The backrest of a folding wheelchair is built on a steel channel whose two flanges, 3 mm thick, stand free at their tail end and need a tie between them. Their inner faces are 86 mm apart, each has one 6.6 mm hole on a common axis, and the edge of a plastic shell lies about 16 mm from that axis. The tie keeps the flanges parallel when someone handles the backrest, for which 300 N along it, in or out, is ample; it is exposed to rain, and the yearly need is 2,000.

The tie is loaded only lightly, so it can be aluminium and save mass. I turn it from 18 mm bar of 6061-T6 and anodise it against the rain.

Its length is exactly the 86 mm between the flanges, so that screws from outside pull each flange flat against it. Each end has an M6 thread 11 mm deep, to match the 6.6 mm holes.

Strength would allow a much thinner bar: 300 N over 254 mm² is about 1 MPa. The diameter serves the ends, where a face 17 mm across bears on the flange well outside the hole and holds it square. At 9 mm radius the bar stays about 7 mm clear of the shell. Both ends are alike, so it can't be fitted the wrong way round.

CAD program (build123d, mm):

```python
"""Tail bar."""

from collections import namedtuple
from build123d import *

Bore = namedtuple("Bore", "at along d depth kind blind", defaults=("drill", False))  # kind: drill, sink, ream or tap
SIDES = (-1, 1)  # the bar's two ends, along z from its middle
PITCH = {3: 0.5, 4: 0.7, 5: 0.8, 6: 1.0, 8: 1.25, 10: 1.5}  # ISO metric coarse
ORIGIN = (0, 0)
BACK_FLANGE_Y = 46
BACK_SPINE_T = 3


def turned(profile, at=ORIGIN):
    """A round body from (diameter, z) pairs; it closes on the axis unless the profile ends where it began."""
    points = [(d / 2, 0, z) for d, z in profile]
    points = points[:-1] if profile[0] == profile[-1] else [(0, 0, profile[0][1])] * (profile[0][0] > 0) + points + [(0, 0, profile[-1][1])] * (profile[-1][0] > 0)
    return Solid.revolve(Face(Wire.make_polygon(points)), 360, Axis.Z).moved(Pos(*at))


def rod(d, start, along, length):
    return Solid.make_cylinder(d / 2, length, Plane(start, z_dir=along))


def drill(bores):
    """Cuts holes in the part that is being built; threads are plain, and a blind one is drilled three pitches deeper."""
    for b in bores:
        start = Vector(b.at) - Vector(b.along) * 0.01
        add(rod(b.d, start, b.along, b.depth + 0.01), mode=Mode.SUBTRACT)
        if b.kind == "sink":
            add(Solid.make_cone(b.d + 0.01, 0, b.d + 0.01, Plane(start, z_dir=b.along)), mode=Mode.SUBTRACT)
        if b.kind == "tap" and b.blind:
            add(rod(b.d - PITCH[b.d], start, b.along, b.depth + 3 * PITCH[b.d]), mode=Mode.SUBTRACT)


def lathe_part(outer, inner=(), grooves=()):
    """A turned body from its outside and bore as (diameter, z) pairs, with grooves (diameter, from, to)."""
    with BuildPart() as part:
        add(turned(outer))
        if inner:
            add(turned(inner), mode=Mode.SUBTRACT)
        for d, z0, z1 in grooves:
            add(turned([(d, z0), (d + 10, z0), (d + 10, z1), (d, z1), (d, z0)]), mode=Mode.SUBTRACT)
    return part.part


def both_ends(half):
    return [(d, -z) for d, z in half[::-1] if z] + half


TAIL_BAR_HALF = BACK_FLANGE_Y - BACK_SPINE_T
TAIL_BAR_PROFILE = both_ends([(18, TAIL_BAR_HALF - 0.5), (17, TAIL_BAR_HALF)])
TAIL_BAR_TAPS = [Bore((0, 0, s * TAIL_BAR_HALF), (0, 0, -s), 6, 11, "tap", True) for s in SIDES]
body = lathe_part(TAIL_BAR_PROFILE)
bores = TAIL_BAR_TAPS

with BuildPart() as part:
    add(body)
    drill(bores)

result = part.part
```
